Between neighbouring fibre cassettes on a sliding tray stands a divider that guides and latches both. Datum: divider's middle plane (x), tray front (y), tray underside (z); mm.

- Tray: floor at z 1.2; beads across it rise from y 44.5 to z 2.7. Upright lugs face each other at y 5.7 and 155, 1.2 thick, with 2.5 holes at z 5.6.
- Cassettes: sides at x ±6.3. Their slides reach x ±2.9 between z 8.6 and 10.8 and must come to rest with their ends at y 148.5. Ahead of y 34.5 the slides and their latch arms are higher, up to z 12.8, and no cap can pass over them.
- Each cassette's sprung latch arm runs forward at x ±3.4. Its barb reaches x ±1.6, with a square front face at y 12.0 and a ramp behind.
- Cassettes enter from the front, by feel.
- A tug loads each barb with 25 N.
- The next tray is at z 13.5.
- -20 to +60 °C; 36,000 a year.

Two cassettes share this piece, so it is symmetrical and 12 wide, which leaves each of them 0.3 at the side. At 36,000 a year it is moulded in ABS, parted on the middle plane, so the grooves on both sides open along the pull.

Shoulders at z 8.5 carry the slides, and caps from z 11.1 to 12.6 keep them down, with 0.4 of play in height. The caps have bevelled noses and a raised entry to lead the cassette in. A 2.4 spine joins cap and shoulder, and a wall at y 148.5 is the stop.

In front, a post 5.2 wide ends at y 11.6. It overlaps each barb by 1.0 and leaves 0.4 of play behind it.

The underside steps up to lie on the beads. A 2.2 peg enters the rear lug and a tapping screw holds the front. The 0.8 gap at the rear lug leaves the length free to grow. The lower body is cored from both sides.

CAD program (CadQuery, mm):

```python
"""Guide. Parts two bays and lies on the beads; its peg goes into a rear lug of the tray, and its front is screwed to another."""

import math

import cadquery as cq

T = 1.2
LUG_Y = 4.5
SCREW_Z = 5.6
FLOOR_Y = 28.5
REAR_LUG_Y = 156.2
BEAD_W = 18
BEAD_H = 1.5
BEAD_Y = 55
ST22 = 2.2
ST22_PILOT = 1.8
ST22_DEPTH = 6.2
DRAFT = 0.5
GUIDE_W, SHOULDER_Z, CAP_Z, GUIDE_H, RIB = 12, 8.5, 11.1, 12.6, 1.5
CAP_Y, CAP_NOSE, CAP_LEAD, SPINE_Y, SPINE = 35.5, 4, 0.5, 26.5, 1.2  # the caps' noses lead a cassette in, sideways and downward
POST_Y, POST_BACK = (8.6, 11.6), 3.4  # catch posts
GUIDE_END, GUIDE_PEG = REAR_LUG_Y - T - 0.8, 2.5  # a peg in the rear lug leaves the guide's length free
SLIDE_END = 120


def span(u0, u1, v0, v1):
    """The corners of a rectangle between two values of each axis."""
    return [(u0, v0), (u1, v0), (u1, v1), (u0, v1)]


def drafted(x0, x1, corners, radius=0):
    """A y-z polygon drawn out from x0 to x1, where it is narrower by the draft; a radius rounds its corners."""
    start = cq.Wire.makePolygon([cq.Vector(x0, y, z) for y, z in corners], close=True)
    if radius:
        start = start.fillet2D(radius, start.Vertices())
    inset = abs(x1 - x0) * math.tan(math.radians(DRAFT))
    end = start.offset2D(-inset, "intersection")[0].translate(cq.Vector(x1 - x0, 0, 0))
    return cq.Workplane(obj=cq.Solid.makeLoft([start, end], True))


def bay_wall(width, front, back):
    """One side of a bay, from x = 0 to width: shoulder, groove under a cap, rear stop and catch post."""
    stop = FLOOR_Y + SLIDE_END
    wall = drafted(0, width, [
        (front + 1, T), (back - 1, T), (back, T + 1), (back, SHOULDER_Z), (stop + RIB, SHOULDER_Z), (stop + RIB, GUIDE_H), (CAP_Y, GUIDE_H),
        (CAP_Y, CAP_Z + CAP_LEAD), (CAP_Y + 2 * CAP_NOSE, CAP_Z), (stop, CAP_Z), (stop, SHOULDER_Z), (front, SHOULDER_Z), (front, T + 1),
    ])
    nose = (
        cq.Workplane("XY", origin=(0, 0, GUIDE_H))
        .polyline([(width - CAP_NOSE, CAP_Y), (width, CAP_Y), (width, CAP_Y + CAP_NOSE)])
        .close()
        .extrude(-2 * RIB)
    )
    wall = wall.cut(nose)
    for (a, b), proud in (((SPINE_Y, stop + 1), SPINE), (POST_Y, width - POST_BACK)):
        wall = wall.union(drafted(0, proud, span(a, b, SHOULDER_Z - 0.5, GUIDE_H - 0.3)))
    return wall


front, boss, sole = LUG_Y + T, ST22_DEPTH + RIB, T + BEAD_H
heel = BEAD_Y - BEAD_W / 2 - 1

guide = bay_wall(GUIDE_W / 2, front, GUIDE_END)
guide = guide.cut(
    drafted(GUIDE_W / 2, 0, [(heel - sole, 0), (REAR_LUG_Y, 0), (REAR_LUG_Y, sole + 0.05), (heel, sole + 0.05)])
)
for margin, web in ((RIB, 2.4), (boss, SPINE)):  # cored out, less deep at the screw
    guide = guide.cut(
        drafted(GUIDE_W / 2, web, span(front + margin, GUIDE_END - RIB, sole + RIB, SHOULDER_Z - RIB), 0.8)
    )

result = (
    guide.mirror("YZ", union=True)
    .copyWorkplane(cq.Workplane("XZ", origin=(0, front, SCREW_Z)))
    .hole(ST22_PILOT, ST22_DEPTH)
    .copyWorkplane(cq.Workplane("XZ", origin=(0, GUIDE_END - 0.2, SCREW_Z)))
    .circle(ST22 / 2)
    .extrude(-GUIDE_PEG - 0.2)
)
```
